The rotor shaft of a press unit's servo motor carries magnets, a resolver and the reducer's sun gear at up to 6,000 rpm, with a peak of 0.468 N m in either direction. Measured forward from the motor's mounting face, an 8 x 22 x 7 mm bearing lies at 0 to 7 mm, two rings of six arc magnets, 12 mm inside and 18.6 mm outside, at 11.5 to 37.5 mm in a 19.4 mm stator bore, a 5 x 16 x 5 mm bearing at 43.5 to 48.5 mm, and the resolver's rotor, of 4 mm bore and 11 mm outside, at 51.5 to 66.5 mm in an 11.4 mm stator bore; a spring pushes the smaller bearing, and through it the shaft, toward the reducer with 20 N. Behind the face, the sun gear's 8 mm bore runs from 8 to 26 mm, with an M4 set screw at 16 mm; 300 shafts are made a year.

The magnets have to run true in an air gap of 0.4 mm, and the resolver's rotor in one of 0.2 mm, so all seats are ground between centres, and both ends keep their 2 mm centre holes. The diameters fall away on both sides of one collar. Magnets and front bearing go on from the resolver's end, the rear bearing and sun gear from the other.

C45 is magnetic, so the hub closes the flux path between neighbouring poles; a non-magnetic steel would weaken the motor. The hub is 11.96 mm, which leaves 0.04 mm for glue. The magnets are set against the collar, 15 mm across and so well clear of the stator.

Shoulders of 7 and 10 mm pass the 20 N preload from one bearing's inner ring to the other's. Beside each, a shallow relief lets the grinding wheel run out.

The sun's seat is 7.98 mm, a sliding fit, and reaches 25 mm past the mounting face. An 18 mm long flat, 3.5 mm from the axis, takes the set screw.

The model, in build123d:

```python
"""Motor shaft. From the resolver's seat to the sun gear's; the magnets are set against the collar.

Its origin is the resolver's end, 66.5 in front of the motor's mounting face; y points toward the reducer.
"""

import math
from build123d import *

FRONT = (0, -1, 0)
REAR = (0, 1, 0)
RIGHT = (1, 0, 0)
SLIP = 0.02
GLUED = 0.04
FLANGE_T = 10
BODY_L = 380
BODY_Y = FLANGE_T
CASE_Y = BODY_Y + BODY_L
PLATE_T = 6
PLATE_Y = CASE_Y - PLATE_T
REDUCER_L = 90
REDUCER_Y = PLATE_Y - REDUCER_L
MOTOR_CASE_L = 35
MOTOR_Y = REDUCER_Y - MOTOR_CASE_L
SHIELD_ROOM = 6
SHIELD_LIP = 1.6
STATOR_L = 26
STATOR_Y = MOTOR_Y - 2.5  # it stands out of the case and centres the end shield
ROTOR_HUB_D = 12
ROTOR_COLLAR_D = 15
ROTOR_COLLAR_L = 1.5
MOTOR_SHAFT_D, MOTOR_SHAFT_L, MOTOR_FLAT, MOTOR_FLAT_L, ROTOR_CENTRE = 8, 25, 3.5, 18, 2
ROTOR_SHOULDER, ROTOR_RELIEF, ROTOR_RELIEF_L = 2, 0.3, 0.8  # over and under a journal's diameter
MOTOR_BEARING, SHIELD_BEARING = (MOTOR_SHAFT_D, 22, 7), (5, 16, 5)  # 608, 625
MOTOR_BEARING_Y, SHIELD_BEARING_Y = REDUCER_Y - MOTOR_BEARING[2], STATOR_Y - SHIELD_ROOM - SHIELD_BEARING[2]
SHIELD_WAVE_H = 0.9
SHIELD_WAVE_Y = SHIELD_BEARING_Y - SHIELD_WAVE_H
RESOLVER_L = 16
RESOLVER_BORE = 4
RESOLVER_SUNK = 0.5
RESOLVER_Y = SHIELD_WAVE_Y - SHIELD_LIP - RESOLVER_L
ROTOR_Y = RESOLVER_Y + RESOLVER_SUNK


def facing(point, way, x_dir=None):
    """The place at point whose z axis points that way."""
    return Location(Plane(origin=point, z_dir=way, x_dir=x_dir or (REAR if abs(way[0]) == 1 else RIGHT)))


def section(outside, inside=(), start=0, edge=0.4, axis=Axis.Y):
    """Half section of a turned piece. Steps are (diameter, where it ends[, chamfer]); every outer corner is chamfered."""

    def run(steps):
        points, at = [], start
        for d, to, *chamfered in steps:
            points += [(d / 2, along, chamfered[0] if chamfered else edge) for along in (at, to)]
            at = to
        return points

    outline = run(outside) + run(inside or [(0, outside[-1][1])])[::-1]
    points = []
    for k, (r, along, size) in enumerate(outline):
        here = Vector(r, along)
        come, go = here - Vector(outline[k - 1][:2]), Vector(outline[(k + 1) % len(outline)][:2]) - here
        size = min(size, round(0.4 * min(come.length, go.length), 1))
        if r and size and come.cross(go).Z > 0:
            points += [here - come.normalized() * size, here + go.normalized() * size]
        else:
            points.append(here)
    with BuildSketch(Plane.XY if axis == Axis.Y else Plane.XZ) as half:
        Polygon(*[(p.X, p.Y) for p in points], align=None)
    return half.sketch


journal, hub, bearing = SHIELD_BEARING[0], STATOR_Y - ROTOR_Y, MOTOR_BEARING_Y - ROTOR_Y
shoulder, end = hub - SHIELD_ROOM, REDUCER_Y + MOTOR_SHAFT_L - ROTOR_Y
steps = [(RESOLVER_BORE - SLIP, RESOLVER_L - 2 * RESOLVER_SUNK), (journal, shoulder - ROTOR_RELIEF_L, 0.2), (journal - ROTOR_RELIEF, shoulder),
         (journal + ROTOR_SHOULDER, hub), (ROTOR_HUB_D - GLUED, hub + STATOR_L), (ROTOR_COLLAR_D, hub + STATOR_L + ROTOR_COLLAR_L),
         (MOTOR_SHAFT_D + ROTOR_SHOULDER, bearing), (MOTOR_SHAFT_D - ROTOR_RELIEF, bearing + ROTOR_RELIEF_L),
         (MOTOR_SHAFT_D, end - MOTOR_SHAFT_L), (MOTOR_SHAFT_D - SLIP, end)]
with BuildPart() as shaft:
    revolve(section(steps, edge=0.3), Axis.Y)
    with Locations(facing((0, 0, 0), FRONT), facing((0, end, 0), REAR)):
        Cone(0, ROTOR_CENTRE / 2, ROTOR_CENTRE * math.cos(math.radians(30)), align=(Align.CENTER, Align.CENTER, Align.MAX), mode=Mode.SUBTRACT)
    with Locations((0, end, MOTOR_FLAT)):
        Box(MOTOR_SHAFT_D, MOTOR_FLAT_L, 1, align=(Align.CENTER, Align.MAX, Align.MIN), mode=Mode.SUBTRACT)

result = shaft.part
```
